- Lies between a flat aluminium heat sink and six transistors screwed to it; must pass heat and hold off the voltage between them.
- Sink face: 128 long, from 2.5 to 30.8 mm above a circuit board, where a fin juts out.
- Transistors: 16 wide, 22 apart, centred on the sink's length; bodies from 5.2 to 26.2 above the board, bare leads below.
- One M3 screw through each, 20 above the board.
- 7 W from each transistor; up to 800 V to the sink. The gap set aside is 0.5 mm.
- Put on by hand before the transistors. 60,000 a year.

One sheet serves all six transistors: a single piece to place, and no joints between neighbours for the voltage to creep through.

The material is ceramic-filled silicone on glass cloth, 0.5 mm thick, cut with a steel-rule die. Under one body of 16 x 21 mm, a sheet of 1.5 W/mK has a resistance of 0.0005 / (1.5 × 0.000336) = 1 K/W, so 7 W costs about 7 K.

It is 128 long, like the sink, and 29 high. From the board up, it covers the metal behind the bare leads and ends 2.8 mm above the bodies, still clear of the fin. Six 3.2 mm holes at 22 pitch fit closely round the screws, so the screws also locate it. Corners are rounded by 1 mm.

The part in CadQuery (millimetres):

```python
"""Thermal pad, drawn flat about its middle: X runs along the sink and Y up from the board, whose face is at Y = -14.5."""

import cadquery as cq

ROW_PITCH = 44
FET_Y = [(k - 2.5) * ROW_PITCH / 2 for k in range(6)]
FET_HOLE_Z = 20
PAD_T, PAD_H = 0.5, 29
SINK_L = 128
length = SINK_L
width = PAD_H
t = PAD_T
r = 1
holes = [(y, FET_HOLE_Z - PAD_H / 2) for y in FET_Y]
d = 3.2

result = (
    cq.Workplane("XY")
    .rect(length, width)
    .extrude(t)
    .edges("|Z")
    .fillet(r)
    .faces(">Z")
    .workplane(origin=(0, 0, 0))
    .pushPoints(holes)
    .hole(d)
)
```
